- The beam of a crawler's steered front axle; it also houses the differential.
- Datum: middle of the axle line; x to the rear, y to the right, z up, in mm.
- Differential centre y = -14, gears up to 27.5 mm across. Its 10 x 15 x 4 bearings are centred at y = -25.5 and -4. It goes in from the front, under a bolted cover. Each bearing has its own cap, on two M2 screws at z = ±10.6.
- Pinion along x: bearings 5 x 11 x 4 from x = 15 and 22.
- Ends: faces at y = ±59.8, M2.5 screws at x = ±9, a 10 mm bearing sunk 3 mm, a 5 mm shaft through.
- Balls, 7.5 mm wide: lower links (21, ±38, -1), upper link (6, -25, 25), track bar (-11.5, -39, 17), shocks (0, ±52, 12.5).
- Lock rod, 3 mm, along y at x = 1.65, z = 10.5. A 0.6 mm wire pulls it 3 mm toward +y; the wire's 2.2 mm sheath ends in line with the rod, in a socket with its floor at y = 28.1.
- Load: 130 N up at a wheel, y = ±101.5.
- Mud, rocks. 6,000 a year.

Bearing seats, link ears and shock mounts all belong on one piece, which makes this a moulding; PA6-GF30 gives stiffness without rust or much weight.

A landing bends the beam most at the shock: 130 x 49.5 = 6,400 N mm. A 13 mm tube with an 8 mm bore has about 185 mm³, so it sees 35 MPa, well within the material.

The tub for the gears has a radius of 14.6 mm and opens forward, toward the cover. The mould therefore opens along the pinion, and its seats come out in line. The tube bores and end faces lie across; a slide at each end forms them. Where tube meets tub it swells to a root of 19 mm on the left and 16 mm on the right.

Each lower link and the upper link sits between two ears, so its bolt is held at both ends. A slot in the top guides the lock rod, and the cover closes it.

The model, in CadQuery:

```python
"""Front axle housing."""

import math
import cadquery as cq

LEFT, RIGHT = -1, 1
DRAFT, FINE_DRAFT = 1, 0.6
PILOT = {2: 1.7, 2.5: 2.1, 3: 2.55}  # holes for thread-forming screws
CLEAR = {3: 3.4}
LEAD_IN = 0.3
BEARINGS = {"MR115": (5, 11, 4)}  # bore, outside, width
DIFF_Y = -14
TUB_R, TUB_WALL, TUB_ENDS, TUBE_D, NOSE_D, NOSE_BEARINGS = 14.6, 2, (15, -27.5), 13, 15.4, (15, 22)  # along the axle from the pinion, ring gear side first
ROOT_D, ROOT_L = {LEFT: 19, RIGHT: 16}, 8  # each tube swells to a root that passes whole through the tub's end wall, and the cover closes on it
CUP_BEARINGS = (9.5, -12)
COLLAR_AT = -14.4
COLLAR_W = 5
LOCK = 3
LOCK_STEM = (1.65, 10.5)
CAP_SCREW = 10.6
COVER_SCREWS = [(u, w) for u in (11, -24) for w in (-17.6, 17.6)]
KINGPIN_Y = 73
YOKE_L = 12.2
FLANGE_Y = KINGPIN_Y - YOKE_L - 1
FLANGE_SCREW = 9
FLANGE_T = 7.4
BALL_W = 7.5
EAR_T = 3
LOWER_BALL, UPPER_BALL = (21, 38, -1), (6, 25)  # on the axle: toward the middle, across, up
UPPER_BALL_Y = -25
PANHARD_AXLE = (-11.5, -39, 17)
SHOCK_Y = 52
SHOCK_FOOT_Z = 12.5
WIRE_WAY = 0.9
SOCKET_D = 2.3
SOCKET_L = 2.4
STOP_T = 1.4
PLANES = {"X": "YZ", "Y": "XZ", "Z": "XY"}  # sketches read (y, z), (x, z) and (x, y)


def polar(radius, degrees, at=(0, 0)):
    return at[0] + radius * math.cos(math.radians(degrees)), at[1] + radius * math.sin(math.radians(degrees))


def poly(*points):
    """A closed outline."""
    return cq.Sketch().face(cq.Wire.makePolygon([cq.Vector(*p) for p in points], close=True))


def rect(u0, u1, v0, v1, r=0):
    sketch = cq.Sketch().push([((u0 + u1) / 2, (v0 + v1) / 2)]).rect(u1 - u0, v1 - v0).reset()
    return sketch.vertices().fillet(r).reset() if r else sketch


def disc(d, *places):
    return cq.Sketch().push(list(places) or [(0, 0)]).circle(d / 2).reset()


def band(*circles):
    """The outline of a taut band round circles (u, v, diameter), which are listed anticlockwise."""
    ways = []
    for a, b in zip(circles, circles[1:] + circles[:1]):
        ways.append(math.degrees(math.atan2(b[1] - a[1], b[0] - a[0]) - math.acos((a[2] - b[2]) / 2 / math.dist(a[:2], b[:2]))))
    sketch = cq.Sketch()
    for k, (a, b) in enumerate(zip(circles, circles[1:] + circles[:1])):
        sweep = (ways[k] - ways[k - 1]) % 360
        sketch = sketch.arc(*[polar(a[2] / 2, ways[k - 1] + sweep * t, a) for t in (0, 0.5, 1)])
        sketch = sketch.segment(polar(a[2] / 2, ways[k], a), polar(b[2] / 2, ways[k], b))
    return sketch.assemble().reset()


def prism(axis, sketch, start, end, draft=0):
    """The sketch extruded along an axis from start to end, narrowing by the draft as it goes."""
    way = -1 if axis == "Y" else 1  # the XZ plane faces -y
    return cq.Workplane(PLANES[axis]).workplane(offset=way * start).placeSketch(sketch).extrude(way * (end - start), taper=draft)


def lead_in(d, y, mouth, way, size=LEAD_IN):
    """The chamfer at the mouth of a bore along x, which runs that way."""
    x0, x1 = mouth - way * 0.01, mouth + way * (size + 0.09)
    profile = [(x0, 0), (x0, d / 2 + size), (x1, d / 2 - 0.1), (x1, 0)]
    return cq.Workplane("XY", origin=(0, y, 0)).polyline(profile).close().revolve(360, (0, 0, 0), (1, 0, 0))


LOCK_FORK_AT = COLLAR_AT - COLLAR_W / 2
LOCK_STEM_L = 20
GUIDE_END, LOCK_STOP_AT = TUB_ENDS[1] - 6, LOCK_FORK_AT - LOCK_STEM_L - LOCK - 0.8 - STOP_T  # the end of the stem's guide, and the floor of the sheath's socket


def tapered_ear(sketch, y0, y1, start, end):
    """A plate across y, cut to the sketch, whose faces take their draft along x."""
    return prism("Y", sketch, y0 - 1, y1 + 1).intersect(prism("X", rect(y0, y1, -50, 50), start, end, FINE_DRAFT))


mid, (a, b), r, flange = DIFF_Y, TUB_ENDS, TUB_R + TUB_WALL, FLANGE_Y
(lx, ly, lz), (ux, uz) = LOWER_BALL, UPPER_BALL
behind = prism("X", rect(-200, 200, -50, 50), 0, 60)
cover_screws = [(mid - u, w) for u, w in COVER_SCREWS]

housing = prism("Y", disc(2 * r), -90, 90).intersect(prism("X", rect(mid - a - TUB_WALL, mid - b + 4, -r - 1, r + 1, 3), 0, r + 1, DRAFT))
housing = housing.cut(
    prism("X", rect(mid - a - 9, mid - CUP_BEARINGS[0] - 2.1, -r - 2, r + 2), r + 2, 6.8, DRAFT).cut(prism("Y", disc(19.6), -90, 90))
)

# The joint of housing and cover
housing = (
    housing.union(prism("X", rect(mid - a - TUB_WALL, mid - b + 4, -r, r, 3), 0, 2))
    .union(prism("X", disc(5.2, *cover_screws), 0, 2))
    .union(prism("X", disc(5.2, *cover_screws), 2, 7.8, DRAFT))
    .union(prism("X", disc(NOSE_D + 0.5, (mid, 0)), r - 4, NOSE_BEARINGS[1] + 4, DRAFT))
)

grow = r * math.tan(math.radians(FINE_DRAFT))
mouth = prism("X", rect(mid - a - grow, mid - b + grow, -r - grow, r + grow), -r, 0, FINE_DRAFT)
# The end of an axle, with an ear for each screw
outline = band((FLANGE_SCREW, 0, 6), (0, 0.01, 14.6), (-FLANGE_SCREW, 0, 6), (0, -0.01, 14.6))
for side, inner, outer in ((LEFT, mid - a, mid - a - TUB_WALL), (RIGHT, mid - b, mid - b + 4)):
    root, tube, tip = ROOT_D[side] / 2, TUBE_D / 2, side * (flange - 1)
    housing = housing.union(
        cq.Workplane("XY")
        .polyline([(0, inner), (root, inner), (root, outer + side), (tube, outer + side * ROOT_L), (tube, tip), (0, tip)])
        .close()
        .revolve(360, (0, 0, 0), (0, 1, 0))
        .cut(mouth)
    )
    back = poly(
        (-20, side * flange),
        (-20, side * (flange - FLANGE_T + 0.3)),
        (0, side * (flange - FLANGE_T)),
        (20, side * (flange - FLANGE_T + 0.3)),
        (20, side * flange),
    )
    housing = housing.union(prism("Y", outline, side * flange, side * (flange - FLANGE_T)).intersect(prism("Z", back, -9, 9)))
    for y in (ly - BALL_W / 2 - EAR_T + 0.2, ly + BALL_W / 2 - 0.2):
        y0, y1 = sorted((side * (y - 0.4 * (y < ly)), side * (y + EAR_T + 0.4 * (y > ly))))
        housing = housing.union(tapered_ear(band((0, 0, TUBE_D - 0.4), (lx, lz, 8)), y0, y1, 0, lx + 5))
    housing = (
        housing.union(prism("X", band((side * SHOCK_Y, 3, 6.6), (side * SHOCK_Y, SHOCK_FOOT_Z, 6.4)), BALL_W / 2, BALL_W / 2 + 4, DRAFT))
        .union(prism("X", disc(6.4, (side * SHOCK_Y, SHOCK_FOOT_Z)), BALL_W / 2, BALL_W / 2 + 8.6, DRAFT))
        .union(prism("X", rect(side * SHOCK_Y - 3.4, side * SHOCK_Y + 3.4, 2, 7.5), 0, BALL_W / 2 + 0.1, FINE_DRAFT))
    )

upper_ear = (
    poly((0, r - 2), (0, uz + 4), (ux + 4, uz + 4), (13, 8), (5, 8))
    .vertices(cq.selectors.NearestToPointSelector((ux + 4, uz + 4, 0)))
    .fillet(3.9)
    .reset()
    .vertices(cq.selectors.NearestToPointSelector((0, uz + 4, 0)))
    .fillet(3)
    .reset()
)
for y in (UPPER_BALL_Y - (BALL_W + EAR_T) / 2, UPPER_BALL_Y + (BALL_W + EAR_T) / 2):
    housing = housing.union(tapered_ear(upper_ear, y - EAR_T / 2 - 0.05, y + EAR_T / 2 + 0.05, 0, 14))

housing = housing.union(prism("Y", band((0, 0, TUBE_D - 0.8), (4.4, -0.2, 11)), mid - a - 3, mid - a - 1).intersect(behind))
px, py, pz = PANHARD_AXLE
housing = (
    housing.union(prism("X", band((py, 3, 7), (py, pz, 6.6)), 0, -3.2, DRAFT))
    .union(prism("X", disc(6.5, (py, pz)), 0, px + BALL_W / 2, DRAFT))
    .union(prism("X", band((py, 3, 7), (py, pz, 6.6)), 0, 1.4, DRAFT))
    .cut(prism("X", disc(PILOT[3], (py, pz)), 2, px))
)

sx, sz = LOCK_STEM
stop = mid - LOCK_STOP_AT
guide, anchor = (rect(y0, y1, TUBE_D / 2 - 2, sz + 3.2) for y0, y1 in ((mid - b + 3, mid - GUIDE_END), (stop - STOP_T, stop + SOCKET_L)))
stem_way = (
    poly((-1, sz - 1.7), (sx + 1.65, sz - 1.62), (sx + 1.65, sz + 1.62), (-1, sz + 1.7))
    .vertices(">X")
    .fillet(1.6)
    .reset()
)
housing = (
    housing.union(prism("X", guide, 0, 5, DRAFT))
    .union(prism("X", anchor, 0, 5, DRAFT))
    .union(prism("X", anchor, 0, -1.2, DRAFT))
    .cut(prism("Y", stem_way, mid - b - 1, mid - GUIDE_END + 0.1))  # the cover closes this guide
    .cut(prism("Y", disc(SOCKET_D, LOCK_STEM), stop, stop + SOCKET_L + 1))
    .cut(prism("Y", rect(-2, sx + WIRE_WAY / 2, sz - WIRE_WAY / 2, sz + WIRE_WAY / 2), stop - STOP_T - 1, stop + SOCKET_L + 1))
)

tub = prism("Y", disc(2 * TUB_R), -90, 90).intersect(prism("X", rect(mid - a, mid - b, -r, r), 0, r, FINE_DRAFT))
for u0, u1 in ((CUP_BEARINGS[0] - 0.2, a + 1), (CUP_BEARINGS[1] - 1.2, CUP_BEARINGS[1] + 4.2)):  # saddles
    tub = tub.cut(prism("X", rect(mid - u1, mid - u0, -r, r), r, 0, FINE_DRAFT))
housing = housing.cut(tub)
for at, lip in zip(CUP_BEARINGS, (1, -1)):
    for d, reach in ((15, 2.05), (13.2, 3.4)):
        housing = housing.cut(prism("Y", disc(d), mid - at - 2 + lip * 3, mid - at - 2 - lip * reach).intersect(behind))
    housing = housing.cut(prism("X", disc(PILOT[2], *[(mid - at - 2 - lip * 0.5, way * CAP_SCREW) for way in (-1, 1)]), -1, 6))

# A bearing's seat, size for size as a thumb press in nylon, with 0.2 of end play and a lip for the outer ring
bore, outside, width = BEARINGS["MR115"]
seat = NOSE_BEARINGS[0] - 0.2
floor = seat + width + 0.2
housing = (
    housing.cut(prism("X", disc(12.4, (mid, 0)), 8, seat))
    .cut(prism("X", disc(outside, (mid, 0)), seat - 0.01, floor))
    .cut(lead_in(outside, mid, seat, 1))
    .cut(prism("X", disc(min(outside - 1.8, bore + 3.2), (mid, 0)), floor, NOSE_BEARINGS[1] + 1))
    .cut(prism("X", disc(outside, (mid, 0)), NOSE_BEARINGS[1], NOSE_BEARINGS[1] + 5))
    .cut(lead_in(outside, mid, NOSE_BEARINGS[1] + 4, -1))
    .cut(prism("X", disc(PILOT[2], *cover_screws), -1, 6.7))
)

for side, inner in ((LEFT, mid - a + 0.5), (RIGHT, mid - b - 0.5)):
    housing = (
        housing.cut(prism("Y", disc(10), side * flange, side * (flange - 3)))
        .cut(prism("Y", disc(8), side * (flange - 3), inner, FINE_DRAFT))
        .cut(prism("Y", disc(PILOT[2.5], (-FLANGE_SCREW, 0), (FLANGE_SCREW, 0)), side * flange, side * (flange - FLANGE_T - 0.1)))
        .cut(prism("Y", disc(CLEAR[3], (lx, lz)), side * (ly - 8), side * (ly + 8)))
        .cut(prism("X", disc(PILOT[3], (side * SHOCK_Y, SHOCK_FOOT_Z)), 0, 13))
    )
housing = housing.cut(prism("Y", disc(CLEAR[3], (ux, uz)), UPPER_BALL_Y - 8, UPPER_BALL_Y + 8))

result = housing
```
